- The surface on which tomatoes lie and a hand-pushed carriage slides, in a countertop slicer.
- Datum: x to the rear from the slicer's middle, y from the centre line, z from the board's underside.
- Carriage: rests at z = 12.7. Its cheeks are 105.2 apart. Lips at z = 5.4 to 8.6 reach in to y = ±47.8, travel between x = -40 and 205, and come off at the rear.
- Base: flat bed from x = -124 to 190. Six 4 mm screws for plastics rise 10 into the board at x = -85, 22 and 165, y = ±30.
- Rear end at x = 205: a stop strip, held by two M4 thumb screws at y = ±38, z = 6.35, each reaching 9 in. They come out at every wash.
- Outlet: must overhang the base's front, at x = -129, by 40 for a pan.
- Tomato juice, 82 °C rinse; no grease.
- 1,500 a year.

The carriage must slide without grease on a surface that touches food, so the board is HDPE, milled from sheet. It is machined running face down, and thickness and grooves are both taken from that face.

It is 104 mm wide, which leaves 0.6 mm a side to the cheeks. A 60 K rise takes up about 0.4 mm of that. The grooves are 4 mm high, 0.4 mm clear above and below the lips, and 5 mm deep, 0.8 mm beyond their tips. A 40 mm disc cutter makes them. They have full depth from x = -52 and run out at the rear, so the carriage can come off.

The front end is at x = -170, 41 mm past the base. Pilot holes for the base screws are 3 mm wide and 11 mm deep, and leave 1.7 mm under the running face.

Thumb screws used daily would wear out a plastic thread. The rear end therefore has two 5.2 mm holes, 15 mm deep, for self-tapping steel inserts.

The part in CadQuery (millimetres):

```python
"""Board."""

import cadquery as cq

BOARD_SCREWS = [(x, y) for x in (22, -85, 165) for y in (-30, 30)]
BOARD_X, BOARD_W, BOARD_T, BOARD_R = (-170, 205), 104, 12.7, 4
GROOVE_Z, GROOVE_H, GROOVE_DEPTH = 5, 4, 5
GROOVE_START, GROOVE_CUTTER_D = -52, 40
PILOT_D, PILOT_DEPTH = 3, 11
INSERT_PILOT_D = 5.2
INSERT_PILOT_DEPTH = 15
THUMB_Y = 38

board = (
    cq.Workplane("XY", origin=(sum(BOARD_X) / 2, 0, 0))
    .rect(BOARD_X[1] - BOARD_X[0], BOARD_W)
    .extrude(BOARD_T)
    .edges("|Z")
    .fillet(BOARD_R)
)

groove_y = BOARD_W / 2 - GROOVE_DEPTH + GROOVE_CUTTER_D / 2
grooves = (
    cq.Workplane("XY", origin=((GROOVE_START + BOARD_X[1]) / 2, 0, GROOVE_Z))
    .pushPoints([(0, -groove_y), (0, groove_y)])
    .slot2D(BOARD_X[1] - GROOVE_START + GROOVE_CUTTER_D, GROOVE_CUTTER_D)
    .extrude(GROOVE_H)
)

pilots = (
    cq.Workplane("XY")
    .pushPoints(BOARD_SCREWS)
    .circle(PILOT_D / 2)
    .extrude(PILOT_DEPTH)
)

insert_pilots = (
    cq.Workplane("YZ", origin=(BOARD_X[1], 0, BOARD_T / 2))
    .pushPoints([(-THUMB_Y, 0), (THUMB_Y, 0)])
    .circle(INSERT_PILOT_D / 2)
    .extrude(-INSERT_PILOT_DEPTH)
)

result = board.cut(grooves).cut(pilots).cut(insert_pilots)
```
